- Swings the live contact arm of a circuit breaker's pole, and carries the latch that the handle's link pushes. It must insulate one from the other.
- Datum: a fixed 2 mm pivot pin, and the contact arm's upper face. Heights are above that face.
- Arm: 1.5 mm thick, with a 2.52 mm eye 12.54 mm from the pivot.
- Latch: same bore and axis as the eye, at heights 1.95 to 3.15 mm. The link's 1.5 mm wire stands 0.6 mm out below it, 4.5 mm from that axis. It starts 71° clockwise from the line that runs from that axis to the pivot, swings anticlockwise, and must be stopped after 60°.
- Trip lever: turns about the pivot on a 3.95 mm bore, from 1.95 to 6.15 mm. Its finger and its spring's leg need an abutment 6 mm from the pivot, 110° clockwise from the eye, up to 4.2 mm high.
- The cover is at 6.3 mm over the pivot. Over the latch's bore it comes down to 3.4 mm, and so keeps the latch on.
- Motion: 21°, anticlockwise to open. There a stop on the case, up to 1.85 mm high, meets the carrier's edge 2 mm from the link's axis. Load: 29 N from the link.
- Yearly need: 1,200,000.

Arm and latch share an axis, so one 2.4 mm post runs through a 1.8 mm plate and carries the arm below and the latch above. The arm's pull acts 0.9 mm below the plate: 29 x 0.9 / 1.36 mm³ = 19 MPa in the post, which glass-filled PBT bears easily. PBT also takes up little water, so the bores keep their size.

Link and arm pull 3.3 mm apart in height and try to tip the carrier. A sleeve on the plate lengthens the pivot bore to 6 mm, which leaves about 29 x 3.3 / 6 = 16 N at each end of it. Outside, at 3.8 mm, the sleeve is the trip lever's bearing.

The link's end runs in a curved groove 0.8 mm deep. The groove is blind, so 1 mm of plastic stays between link and live arm, and its ends stop the latch. A 2 mm pin beside the pivot takes the lever's finger and the spring's leg. Everything is moulded along the pivot, without slides.

The model, in FreeCAD:

```python
"""Carrier. Z is the pivot's axis; the arm's upper face, from which the brief counts heights, is at Z = 9.75."""

import math
import FreeCAD as App
import Part
from FreeCAD import Vector


def polar(radius, angle, about=Vector(0, 0, 0)):
    a = math.radians(angle)
    return about + Vector(radius * math.cos(a), radius * math.sin(a), 0)


PITCH = 18
MID = PITCH / 2
DRAFT = 0.6
LEAD_IN = 0.2
PIN_D = 2
POST, POST_D, SPRING_POST = Vector(1, 12.5, 0), 2.4, polar(6, -25)
LATCH_T = 1.2
EYE_ANGLE, LATCH_EYE = 194, 4.5  # the link's wire about the latch's post: where its swing starts, and its radius
LATCH_SWING = 60
LINK_D = 1.5
ARM_T = 1.5
CARRIER_Z = 9.9
LATCH_Z = 11.7
HUB_Z = 15.9
SLEEVE_D = 3.8
LINK_EYE = polar(LATCH_EYE, EYE_ANGLE, POST)


def prism(wire, z, height):
    """A flat outline carried up (or down) from a level."""
    return Part.Face(wire).translated(Vector(0, 0, z)).extrude(Vector(0, 0, height))


def arc_slot(center, radius, start, size, width):
    """The outline of a round-ended slot along an arc."""
    end, mid, r = start + size, start + size / 2, width / 2
    outer, inner = radius + r, radius - r
    arcs = [
        Part.Arc(polar(outer, start, center), polar(outer, mid, center), polar(outer, end, center)),
        Part.Arc(polar(outer, end, center), polar(r, end + 90, polar(radius, end, center)), polar(inner, end, center)),
        Part.Arc(polar(inner, end, center), polar(inner, mid, center), polar(inner, start, center)),
        Part.Arc(polar(inner, start, center), polar(r, start - 90, polar(radius, start, center)), polar(outer, start, center)),
    ]
    return Part.Wire([a.toShape() for a in arcs])


def pin(at, diameter, z0, z1):
    return Part.makeCylinder(diameter / 2, z1 - z0, Vector(at.x, at.y, z0))


def make_pin(diameter, length):
    dowel = Part.makeCylinder(diameter / 2, length)
    return dowel.makeChamfer(LEAD_IN, [e for e in dowel.Edges if isinstance(e.Curve, Part.Circle)])


thickness = LATCH_Z - CARRIER_Z
outline = [Vector(2, 0, 0), Vector(2.6, 10.5, 0), POST + Vector(0, 2.6, 0), POST + Vector(-5, 2.6, 0),
           polar(2, 180, LINK_EYE), polar(2, 195, LINK_EYE), polar(2.8, 195)]
plate = prism(Part.makePolygon(outline + outline[:1]), CARRIER_Z, thickness)
discs = [Part.makeCylinder(radius, thickness, at + Vector(0, 0, CARRIER_Z))
         for at, radius in ((Vector(0, 0, 0), 2.8), (POST, 2.7), (LINK_EYE, 2))]

# the spring post's arm starts square inside the hub's disc and ends round
arm_r = 3.4 / 2
right, left = polar(arm_r, -115), polar(arm_r, 65)
arm = Part.Wire([
    Part.LineSegment(right, SPRING_POST + right).toShape(),
    Part.Arc(SPRING_POST + right, polar(arm_r, -25, SPRING_POST), SPRING_POST + left).toShape(),
    Part.LineSegment(SPRING_POST + left, left).toShape(),
    Part.LineSegment(left, right).toShape(),
])
carrier = plate.multiFuse(discs + [prism(arm, CARRIER_Z, thickness)]).removeSplitter()

# the link's end runs in a blind groove, clear of the live arm; its ends stop the latch
groove = arc_slot(POST, LATCH_EYE, EYE_ANGLE - 1, LATCH_SWING + 2, LINK_D + 0.3)
carrier = carrier.cut(prism(groove, LATCH_Z, -0.8))

sleeve_h = HUB_Z - LATCH_Z
sleeve = Part.makeCone(SLEEVE_D / 2, SLEEVE_D / 2 - sleeve_h * math.tan(math.radians(DRAFT)), sleeve_h, Vector(0, 0, LATCH_Z))
latch_post = make_pin(POST_D, LATCH_Z + LATCH_T + 0.1 - MID + ARM_T / 2)
latch_post = latch_post.translated(POST + Vector(0, 0, MID - ARM_T / 2))
carrier = carrier.multiFuse([sleeve, pin(SPRING_POST, 2, LATCH_Z, LATCH_Z + 2.9), latch_post])
carrier = carrier.cut(pin(Vector(0, 0, 0), PIN_D + 0.15, 0, PITCH))

result = carrier.removeSplitter()
Part.show(result)
```
